Inner jaw of a dose clamp, which also limits the stroke. Heights are from the clamp screw's axis at its lowest setting.
- Lies inside a sleeve, on a bore of 18.2 mm radius that leans 0.5°. A slot 4.5 mm wide runs through the wall. At the highest setting, 79 mm up, the slot ends 11.5 mm above the screw.
- A glass tube of 13 mm radius stands inside. The lean brings the stop 0.7 mm nearer to it at the highest setting.
- With the sleeve down, a fixed ring of 17 mm radius has its underside at 100.5 mm. The stop must strike it after exactly 79 mm. A flat on the ring's edge is 0.6 mm deep, and the sleeve can turn the stop to it.
- Below, 6 mm are free.
- The outer jaw's pegs fill the slot up to 5.2 mm above the screw.
- An M3 screw pulls with 180 N; the strike is up to 40 N.
- 10,000 a year, used at 15 to 40 °C.

Striking after 79 mm puts the contact face at 100.5 - 79 = 21.5 mm above the screw. The body runs from there to 5.8 mm below, and is 12 mm wide.

It is moulded in PP round a flanged M3 insert nut of stainless steel. The nut's 9 mm flange lies on the hollow side and is wider than the 4.5 mm slot, so 180 N can't pull it through.

The outer face follows the bore, to spread the clamp. At 3.9 mm thick the stop leaves 1.3 mm to the glass beside the screw, and still 0.4 mm at its leaning top end at the highest setting. Its top end overlaps the ring by at least 2.9 mm, or 2.3 mm at the ring's flat.

The strike lands about 2.5 mm inside the wall and tries to tip the top inward: 40 x 2.5 = 100 Nmm. The screw resists with 180 x 5.8 = 1040 Nmm about the lower edge.

A tenon, 4.2 mm wide, rides in the slot from 6 to 10 mm above the screw. It keeps the stop from turning and clears the pegs and the slot's end.

The model, in CadQuery:

```python
"""Stop. Heights run along y from the clamp screw's axis; z points outward from the bore's wall."""

from math import radians, tan
import cadquery as cq

CORE_DRAFT = 0.5
LEAN = tan(radians(CORE_DRAFT))
SCREW_D = 3
T_NUT_D, T_NUT_L, T_NUT_FLANGE_D, T_NUT_FLANGE_T = 4.2, 3.5, 9, 0.8
SLEEVE_BORE = 36.6
KNOB_Z = 11
PEG_W = 4.2
STOP_W, STOP_T, STOP_BOTTOM, STOP_TOP = 12, 3.9, -5.8, 21.5
TENON_Z, TENON_H, TENON_L = 8, 4, 1.1
STOP_R = SLEEVE_BORE / 2 - KNOB_Z * LEAN


def cylinder(r):
    """A long cylinder of radius r about the sleeve's axis."""
    return cq.Workplane("XZ", origin=(0, 0, -STOP_R)).circle(r).extrude(30, both=True)


def drilled(z, d, depth):
    """A flat-ended hole's tool from z inward, towards the glass."""
    return cq.Workplane("XY", origin=(0, 0, z)).circle(d / 2).extrude(-depth)


stop = (
    cq.Workplane("XY", origin=(0, (STOP_BOTTOM + STOP_TOP) / 2, -STOP_T - 2))
    .rect(STOP_W, STOP_TOP - STOP_BOTTOM + 0.15)
    .extrude(STOP_T + 4, taper=CORE_DRAFT)
    .intersect(cylinder(STOP_R))
)

# the tenon rides in the slot
tenon = (
    cq.Workplane("XY", origin=(0, TENON_Z, 0))
    .box(PEG_W, TENON_H, 4)
    .intersect(cylinder(STOP_R + TENON_L))
)
stop = stop.union(tenon).cut(cylinder(STOP_R - STOP_T))

for d, depth in ((T_NUT_FLANGE_D, T_NUT_FLANGE_T), (T_NUT_D, T_NUT_L)):  # moulded round its nut, whose flange spans the slot
    stop = stop.cut(drilled(depth - STOP_T, d, STOP_T))
stop = stop.cut(drilled(1, SCREW_D + 0.3, STOP_T))

result = stop
```
